- The weather skin of a cargo lid, over a 3 mm aluminium frame that carries the loads. Its colour must match the vehicle's painted body.
- Datum: the frame's top face; x rearward from its front edge. The frame is 828 × 456 mm with 22 mm corners. At the middle of its tail a hook 40 mm wide bends down, and reaches back to x = 835.
- Two hinge leaves lie on the skin, from the front back to x = 50, each held by M4 screws at x = 10 and 25, y = ±140.
- Handle feet: M5 screws at x = 678 and 700, y = ±110. These screws can slide 2.5 mm fore and aft in the frame.
- Switch lead: passes at x = 750, y = 0, through a collar 34 mm across. Its grommet in the frame is 18 mm across and stands 2 mm above the datum.
- Below: rubber safety switches whose tops lie 5.7 mm under the datum, near all four edges. The skin must never press them.
- Temperature: −10 °C to about 60 °C in the sun. Rain.
- Fifty a year.

The frame takes the loads, so the skin needs only shape, weather resistance and a paintable face. I vacuum form it from 3 mm ABS over one simple mould, which suits 50 a year; the wall comes out at about 2.8 mm.

The sides slope 18° to release from the mould. The rim is trimmed 2.7 mm below the datum, so it hides most of the frame's edge and stays 3 mm above the switches.

A raised field of 8 mm stiffens the flat top, and a narrower one the tail. Both leave flat ground for the hinge leaves, handle and collar.

ABS grows about 0.045 mm/K more than the aluminium between hinges and handle. At 40 K that is 1.8 mm. The skin is therefore clamped at the hinges only and moves with the handle, within its 2.5 mm.

The part in FreeCAD (millimetres):

```python
"""Lid skin, in the vehicle's coordinates: the frame's front edge lies at x = -670, and its top face at z = 842.2."""

import math
import FreeCAD as App
import Part
from FreeCAD import Vector


def both(points):
    """Each point, and its mirror image in the second coordinate."""
    return [(a, s * b) for a, b in points for s in SIDES]


SIDES = (-1, 1)  # left, right
CLEAR = {4: 4.5, 5: 5.5}  # ISO 273 clearance holes
HINGE_Y = 140
LID, LID_Y, LID_TOP, LID_R = (-678, 170), 236, 845, 30
LID_BASE, LID_LOW = 831, 839.5  # the skin as formed, and as trimmed: its rim stays 3 above the safety edges
LID_CROWN, LID_LIP, CROWN_Y, CROWN_Z = (-618, -112), (120, 163), 205, 853
LID_WALL = 2.8
SKIN_CABLE_HOLE = 22
LEAF_SCREW_X = (-660, -645)
POD = (80, 870, 27)
HORN_Y = 110
HANDLE_SCREWS = both([(8, HORN_Y), (30, HORN_Y)])


def rectangle(u0, u1, v0, v1, radius, z):
    """A level wire with rounded corners."""
    centres = [
        (u1 - radius, v1 - radius),
        (u0 + radius, v1 - radius),
        (u0 + radius, v0 + radius),
        (u1 - radius, v0 + radius),
    ]
    arcs = [
        Part.makeCircle(radius, Vector(u, v, z), Vector(0, 0, 1), 90 * i, 90 * (i + 1))
        for i, (u, v) in enumerate(centres)
    ]
    edges = []
    for i, arc in enumerate(arcs):
        following = arcs[(i + 1) % 4]
        start = arc.valueAt(arc.LastParameter)
        end = following.valueAt(following.FirstParameter)
        edges += [arc, Part.makeLine(start, end)]
    return Part.Wire(edges)


def drill(shape, points, d):
    """Upright holes through the skin at the points."""
    for x, y in points:
        shape = shape.cut(Part.makeCylinder(d / 2, CROWN_Z - LID_LOW, Vector(x, y, LID_LOW)))
    return shape


def swell(x0, x1, half, z0, z1, corner, slope, wall):
    """A low mound with sloping sides and rounded edges."""
    inset = wall / math.cos(math.radians(slope))
    top = z1 - wall
    lean = inset + (top - z0) * math.tan(math.radians(slope))
    profiles = [
        rectangle(x0 + i, x1 - i, i - half, half - i, corner - i, z)
        for i, z in ((inset, z0), (lean, top))
    ]
    mound = Part.makeLoft(profiles, True, True)
    rim = [e for e in mound.Edges if e.CenterOfMass.z > top - 0.01]
    return mound.makeFillet(4 - wall, rim)


def lid_body(wall=0.0):
    lid = swell(LID[0] - 2, LID[1] + 2, LID_Y + 2, LID_BASE, LID_TOP, LID_R, 18, wall)
    crown = swell(*LID_CROWN, CROWN_Y, LID_TOP - 5, CROWN_Z, LID_R, 55, wall)
    lip = swell(*LID_LIP, CROWN_Y, LID_TOP - 5, CROWN_Z - 1, 20, 35, wall)
    return lid.fuse(crown).fuse(lip).removeSplitter()


LEAF_SCREWS = both([(x, HINGE_Y) for x in LEAF_SCREW_X])
LID_HOLES = [(LEAF_SCREWS, CLEAR[4]), (HANDLE_SCREWS, CLEAR[5]), ([(POD[0], 0)], SKIN_CABLE_HOLE)]


def make_lid_skin():
    skin = lid_body().cut(lid_body(LID_WALL))
    skin = skin.cut(Part.makeBox(900, 500, 10, Vector(-700, -250, LID_LOW - 10)))
    for points, d in LID_HOLES:
        skin = drill(skin, points, d)
    return skin.removeSplitter()


result = make_lid_skin()
Part.show(result)
```
